A round thermometer sits on the lid of a grill, and the lid curves away beneath it. A trim piece should give the dial a flat seat and frame it. The datum is the thermometer's centre on the lid; y points up the lid, away from the cook.

- Lid: part of a sphere, 451 mm in radius, which keeps this curve for 80 mm toward the cook.
- Thermometer: dial 52 mm across and 10 mm high, with an M5 stem through a 6.6 mm hole. A nut inside the lid clamps it.
- The lid has two more holes, 4.5 mm, at x ±38, y −58, for M4 screws.
- The piece must not turn when the stem's nut is tightened.
- It gets hot, rained on and wiped, and it is in full view.
- 60,000 a year.

It has to look clean for years on a hot, wet lid without paint, so I use stainless steel 304. Nothing loads it except its fixings, and 0.6 mm is enough once it is embossed.

The middle is flat out to a radius of 28 mm, a little more than the dial's 26 mm. Round it rises a bead about 3 mm high, which frames the dial's edge and stiffens the sheet. Outside the bead the brim slopes down as a cone that touches the lid's sphere at 69 mm from the centre. That is exactly where the two screws are, so they pull the brim onto the lid without bending it.

The stem alone would let the piece turn with the nut; the two screws prevent that.

The outline is 98 mm wide and runs from 69 mm below the centre to 47 mm above it. It has 11 mm corners round the screws and a wide curve over the dial.

All of it is open to one side, so it is blanked, embossed, trimmed and pierced in simple press strokes.

The part in OpenSCAD (millimetres):

```openscad
// Bezel.

$fn = 96;

SIDES = [-1, 1];
CROWN_R = 500;
CROWN_Y = 60;
SWELL_R = 451;
SWELL_H = 8.5;
SWELL_TILT = 5;
SWELL_Y = CROWN_Y + sin(SWELL_TILT) * (CROWN_R + SWELL_H - SWELL_R);
GAUGE_Y = -69;
GAUGE_TILT = asin((SWELL_Y - GAUGE_Y) / SWELL_R);
BEZEL_T = 0.6;
BEZEL_SCREW = [38, -58];

function unit(v) = v / norm(v);

// The points of an arc from angle a on, through the signed angle turn.
function arc(centre, r, a, turn, fn) =
    let (steps = ceil(abs(turn) / 360 * fn))
    [for (i = [0:steps]) centre + r * [cos(a + turn * i / steps), sin(a + turn * i / steps)]];

// The closed outline through corners [x, y] or [x, y, radius], those without a radius sharp.
function rounded(corners, fn = $fn) =
    let (n = len(corners), points = [for (c = corners) [c[0], c[1]]])
    [for (k = [0:n - 1])
        let (at = points[k], r = corners[k][2])
        each len(corners[k]) == 2 ? [at] :
            let (
                back = unit(points[(k + n - 1) % n] - at),
                on = unit(points[(k + 1) % n] - at),
                half = acos(back * on) / 2,
                centre = at + unit(back + on) * r / sin(half),
                start = at + back * r / tan(half) - centre,
                turn = sign(cross(on, back)) * (180 - 2 * half)
            )
            arc(centre, r, atan2(start[1], start[0]), turn, fn)
    ];

// The line of corners that runs t to the left of the given one.
function beside(line, t) =
    let (
        points = [for (c = line) [c[0], c[1]]],
        ways = [for (k = [1:len(line) - 1]) unit(points[k] - points[k - 1])]
    )
    [for (k = [0:len(line) - 1])
        let (
            u = ways[max(k - 1, 0)],
            v = ways[min(k, len(ways) - 1)],
            at = points[k] + [-u[1] - v[1], u[0] + v[0]] * (t / (1 + u * v))
        )
        len(line[k]) == 2 ? at : [at[0], at[1], line[k][2] - sign(cross(u, v)) * t]
    ];

// The section of a sheet that has one face on the line.
module sheet(line, t) {
    other = beside(line, t);
    polygon(rounded(concat(line, [for (k = [len(other) - 1:-1:0]) other[k]])));
}

// Stands children on the swell at x, y, in a frame at the swell's centre.
module on_swell(x, y) {
    up = sqrt(pow(SWELL_R, 2) - pow(x, 2) - pow(y - SWELL_Y, 2));
    rotate([0, acos(up / SWELL_R), atan2(y - SWELL_Y, x)])
        translate([0, 0, SWELL_R])
            children();
}

// Stands children at both screws, in the frame of the gauge.
module bezel_screws() {
    drop = pow(norm(BEZEL_SCREW), 2) / 2 / SWELL_R;
    y = GAUGE_Y + BEZEL_SCREW[1] * cos(GAUGE_TILT) + drop * sin(GAUGE_TILT);
    for (s = SIDES)
        translate([0, 0, -SWELL_R])
            rotate([-GAUGE_TILT, 0, 0])
                on_swell(s * BEZEL_SCREW[0], y)
                    children();
}

function brim(at) =
    let (r = norm(BEZEL_SCREW))
    (pow(r, 2) / 2 - r * at) / SWELL_R + 0.05;

// A seat for the thermometer, a bead round it, and a brim that lies on the lid under its two screws.
bezel_line = [[3.3, 0], [28, 0, 2], [33, 3, 3], [42, brim(42), 3], [90, brim(90)]];

module outline() {
    x = BEZEL_SCREW[0];
    y = BEZEL_SCREW[1];
    linear_extrude(40, center = true)
        polygon(rounded([
            [-x - 11, y - 11, 11],
            [x + 11, y - 11, 11],
            [x + 9, 47, 45],
            [-x - 9, 47, 45]
        ], fn = 240));
}

module bezel() {
    difference() {
        intersection() {
            rotate_extrude($fn = 180) sheet(bezel_line, BEZEL_T);
            outline();
        }
        bezel_screws() cylinder(d = 4.5, h = 8, center = true);
    }
}

bezel();
```
